We carry a loudspeaker head above the vines on a robot that shakes all day. Design the upright between deck and head.

Everything is measured up from the top of its aluminium foot plate, 180 mm square, to which it is welded with four gussets 100 mm high. The head's floor rests on the upright's upper end, at 1,082. A square sleeve with a 66 mm bore hangs from that floor and reaches 208 down over the upright. Two M10 bolts cross sleeve and upright, front to back, at 902 and 977.

The head weighs 28 kg, centred at 1,301. Count on 1 g sideways, over and over. Four guys meet an M8 eye bolt that crosses front to back at 817. Cables run outside. It stands in rain. Twenty a year.

The sleeve's 66 mm bore calls for a 65 mm square tube, which leaves 1 mm to slip the head on. What remains to choose is the wall. With 3 mm, the section modulus is 14,700 mm³.

Without guys, 1 g on the head would put 28 × 9.81 × 1.2 m = 330 N m at the gussets' tops, or 22 MPa each way, a lot for a weld that is shaken all day. With the guys holding at 817 mm, the moment there is 28 × 9.81 × 0.484 = 133 N m. Through the 9 mm holes that makes about 10 MPa, away from any weld.

6063-T6 is a stock tube alloy and welds to the foot. It is sawn to 1,082 mm and drilled front to back: 9 mm for the eye bolt and 11 mm for the two M10 bolts. Spacers inside must carry the bolts' clamping force, since 3 mm walls would bow. The tube is powder coated after welding.

The model, in FreeCAD:

```python
"""Mast."""

import FreeCAD as App
import Part
from FreeCAD import Vector

CLEAR = {3: 3.4, 4: 4.5, 5: 5.5, 6: 6.6, 8: 9, 10: 11, 12: 12.5, 16: 16.5}
DECK_Z = 670
MAST, MAST_WALL, MAST_TOP, GUY_Z = 65, 3, 1760, 1495
FOOT_T = 8
MAST_Z = DECK_Z + FOOT_T
SLEEVE_BOLTS = (1580, 1655)


def holes(d, y0, y1, points):
    return [Part.makeCylinder(d / 2, y1 - y0, Vector(x, y0, z), Vector(0, 1, 0)) for x, z in points]


def box_tube(w, h, wall, z0, z1):
    outer = Part.makeBox(w, h, z1 - z0, Vector(-w / 2, -h / 2, z0))
    inner = Part.makeBox(w - 2 * wall, h - 2 * wall, z1 - z0, Vector(wall - w / 2, wall - h / 2, z0))
    return outer.cut(inner)


def make_mast():
    mast = box_tube(MAST, MAST, MAST_WALL, 0, MAST_TOP - MAST_Z)
    mast = mast.cut(holes(CLEAR[8], -MAST, MAST, [(0, GUY_Z - MAST_Z)]))
    mast = mast.cut(holes(CLEAR[10], -MAST, MAST, [(0, z - MAST_Z) for z in SLEEVE_BOLTS]))
    return mast


result = make_mast()
Part.show(result)
```
